Each end of the valve's main body needs a cover that closes the spring chamber and stops the spool. We use 3,000 a year.

Take the joint face and the spool's axis as datum. The body has a 33 mm chamber and four M12 threads on a 43 mm square, 21.5 mm deep. The subplate lies 37.5 mm below the axis.

A centring spring, 31.5 mm outside, stands on a washer whose outer face is 15 mm inside the body. It must be 35 mm long when fitted. The spool's 16 mm end stands 11 mm outside the joint at rest and must be stopped after 9 mm.

The chamber holds oil at up to 250 bar. When the opposite chamber is pressurised instead, the spool leans on the cover with 12.3 kN.

Spring and spool agree on one depth: a 33 mm pocket, 20 mm deep, gives the spring its 35 mm and stops the spool after 9 mm.

The cover is sand cast in ductile iron GJS-600, with draft on its sides, then faced, bored and drilled. The plate is 19 mm thick. A 55 mm boss adds 11 mm, which leaves a 10 mm floor behind the pocket. Taken as a clamped disc, that floor sees 0.75 × 25 × 16.5² / 10² = 51 MPa from the oil. The spool's 12.3 kN on a 16 mm circle is a little worse, about 60 MPa.

A face groove, 43 mm outside and 1.9 mm deep, squeezes a 2.5 mm O-ring by 24%. It stays inside the screw holes. The thrust on its circle is 36 kN, or 9 kN a screw.

Spot faces give the screw heads a flat seat and cut scallops into the boss. The plate reaches 34.5 mm below the axis, so it clears the subplate by 3 mm.

CAD program (build123d, mm):

```python
"""End cover."""

from build123d import *

BOLT_HOLE = 13.5
SPOT_D = 20
SPOT_DEPTH = 1.5
DRAFT = 1
EDGE_R = 2
EDGE_BREAK = 0.5
CHAMBER_D = 33
MOUTH_BREAK = 0.5
COVER_W, COVER_UP, COVER_DOWN, COVER_T, COVER_R = 66, 38.5, 34.5, 19, 3
BOSS_D, BOSS_H, SCREW_SQUARE = 55, 11, 43
COVER_SCREWS = [(a * SCREW_SQUARE / 2, b * SCREW_SQUARE / 2) for a, b in ((1, 1), (-1, 1), (-1, -1), (1, -1))]
POCKET = 20
COVER_GROOVE = (43, 36, 1.9)
UP = (Align.CENTER, Align.CENTER, Align.MIN)


def turned(profile):
    """A solid of revolution about Z from (radius, z) corners."""
    with BuildPart() as part:
        with BuildSketch(Plane.XZ):
            with BuildLine():
                Polyline(*profile, close=True)
            make_face()
        revolve(axis=Axis.Z)
    return part.part


def lead_in(d):
    """The chamfer at a bore's mouth, down from z = 0."""
    return turned([(0, 0), (d / 2 + MOUTH_BREAK, 0), (d / 2, -MOUTH_BREAK), (0, -MOUTH_BREAK)])


def creases(part):
    """The edges at which two faces meet at an angle."""
    faces = {}
    for face in part.faces():
        for edge in face.edges():
            faces.setdefault(edge, []).append(face)
    return ShapeList(e for e, f in faces.items() if len(f) == 2 and f[0].normal_at(e @ 0.5).get_angle(f[1].normal_at(e @ 0.5)) > 3)


def ring(outside, hole, high):
    with BuildPart() as part:
        Cylinder(outside / 2, high, align=UP)
        Hole(hole / 2)
    return part.part


def cover_casting(stock):
    with BuildPart() as part:
        with BuildSketch(Plane.XY.offset(-stock)):
            with Locations((0, (COVER_UP - COVER_DOWN) / 2)):
                RectangleRounded(COVER_W, COVER_UP + COVER_DOWN, COVER_R)
        extrude(amount=stock + COVER_T)
        draft(part.faces().filter_by(Plane.XY, reverse=True), Plane.XY, DRAFT)
        with Locations((0, 0, COVER_T)):
            Cone(BOSS_D / 2, BOSS_D / 2 - 1, BOSS_H, align=UP)
        fillet(creases(part.part).filter_by(lambda e: e.center().Z > 1), EDGE_R)
    return part.part


with BuildPart() as part:
    add(cover_casting(0))
    chamfer(part.edges().group_by(Axis.Z)[0], EDGE_BREAK)
    Hole(CHAMBER_D / 2, POCKET)
    add(lead_in(CHAMBER_D), rotation=(180, 0, 0), mode=Mode.SUBTRACT)
    add(ring(*COVER_GROOVE), mode=Mode.SUBTRACT)
    with Locations(*[(x, y, COVER_T) for x, y in COVER_SCREWS]):
        CounterBoreHole(BOLT_HOLE / 2, SPOT_D / 2, SPOT_DEPTH)

result = part.part
```
